A lift arm is hinged at the rear corners of a tug's hull, and this beam joins the two corners. Its ends are welded to side plates whose inner faces are 398 mm apart. From the hinge axis, the room runs from 30 mm forward to 22 mm rearward, and from 25 mm below to 27 mm above; the hull's rear panels meet it at the front and lower limits. At each end a 32 mm round boss on the hinge axis reaches 62.5 mm inward from the side plate. An M6 screw enters each boss from below, 49 mm in from the plate. Each hinge pulls with 2.1 kN and puts 53 Nm of bending into the beam's end. Sixty are made a year, for outdoor use.

The bosses occupy the very space the beam needs, so the beam goes round them. A 50 × 50 × 3 mm square tube in S235, sawn to 398 mm, has 44 mm inside.

The tube's front face must meet the hull's panels, which puts its centre 5 mm ahead of the hinge axis. The 32 mm boss therefore needs 5 + 16 = 21 mm from the tube's centre, and the tube offers 22. A 4 mm wall would leave no gap at all. The weld bead inside the tube can be as high as the 1 mm that is left, so the tube is laid with its seam to the front, where the boss has 11 mm.

Strength is no issue: 53 Nm on a section modulus of 8,040 mm³ gives 7 MPa.

The only machining is a 10 mm hole in the lower wall near each end, 5 mm behind the centreline. It passes the M6 lock screw with 2 mm to spare all round, so weld scatter doesn't block it. The beam is coated with the hull.

The part in build123d (millimetres):

```python
"""Rear beam, about the tube's centre: x points to the rear and z up, and the hinge axis lies at x = 5, z = 0."""

from build123d import *

SIDES = (-1, 1)
SHEET = 3
HEAVY = 10
HALF = 209
POD_REAR = 800
BEAM = 50
HINGE = (830, 290)
HINGE_LOCK_Y = 150


def circles(plane, centres, d):
    with BuildSketch(plane) as shape:
        with Locations(*centres):
            Circle(d / 2)
    return shape.sketch


BEAM_R = 4
BEAM_HOLES = [(HINGE[0] - POD_REAR - BEAM / 2, s * HINGE_LOCK_Y) for s in SIDES]

with BuildPart() as beam:
    with BuildSketch(Plane.XZ):
        RectangleRounded(BEAM, BEAM, BEAM_R)
        RectangleRounded(BEAM - 2 * SHEET, BEAM - 2 * SHEET, BEAM_R - SHEET, mode=Mode.SUBTRACT)
    extrude(amount=HALF - HEAVY, both=True)
    extrude(circles(Plane.XY, BEAM_HOLES, HEAVY), -BEAM, mode=Mode.SUBTRACT)

result = beam.part
```
